When a tool's plug enters an air socket, its flat end, 11 mm outside with a 7.5 mm bore, pushes a brass valve open. This part sits in the valve's nose and must seal against the plug before the valve lifts. The pocket is 9.2 mm across and 2 mm deep from the nose face, widened to 9.8 mm over its last 1 mm; the air bore beyond is 7 mm. Once the plug touches the metal nose, that takes the rest of the push, up to 190 N. At least 33 mm² must stay open to air at up to 1.5 MPa, with oil and condensate, from -20 to +60 °C. The part has to stay in its pocket when the plug leaves. Quantity: 50,000 a year.

Oil and the temperature range suit nitrile rubber, compression moulded. The seal is 2.4 mm long in a 2 mm pocket. It therefore stands 0.4 mm proud, and the plug has to press on it before it can reach the metal and lift the valve.

A rear flange, 9.8 mm across and 1 mm thick, snaps into the widened part of the pocket and holds the seal without glue. The bore is 7.2 mm, 41 mm². Pressed flush, the rubber bulges inward and takes about 4 mm², which leaves 37 mm².

The front edge has a 0.4 mm chamfer at the bore and 0.2 mm outside. They leave a narrow flat land, about 8.0 to 8.8 mm across, that falls wholly on the plug's end face. The mould parts at the flange's back and the bore's edge, so no flash crosses the land.

The model, in CadQuery:

```python
"""Main seal. As moulded, before the plug's end face squeezes it.

z = 0 is the seal's front face, 0.4 mm ahead of the valve's nose face, and z runs back into the pocket.
"""

import cadquery as cq

EDGE = 0.2
POCKET_L, SEAL_PROUD = 2, 0.4  # the plug's end face meets the seal before the metal nose
SEAL_D, SEAL_BORE, SEAL_FLANGE_D, SEAL_FLANGE_L = 9.2, 7.2, 9.8, 1
SEAL_L = POCKET_L + SEAL_PROUD

seal = (
    cq.Workplane("XY")
    .circle(SEAL_D / 2)
    .extrude(SEAL_L)
    .faces(">Z")
    .workplane()
    .circle(SEAL_FLANGE_D / 2)
    .extrude(-SEAL_FLANGE_L)
    .faces(">Z")
    .workplane()
    .hole(SEAL_BORE)
)
seal = seal.faces("<Z").edges(cq.selectors.RadiusNthSelector(0)).chamfer(SEAL_PROUD)
seal = seal.faces("<Z").edges(cq.selectors.RadiusNthSelector(-1)).chamfer(EDGE)

result = seal
```
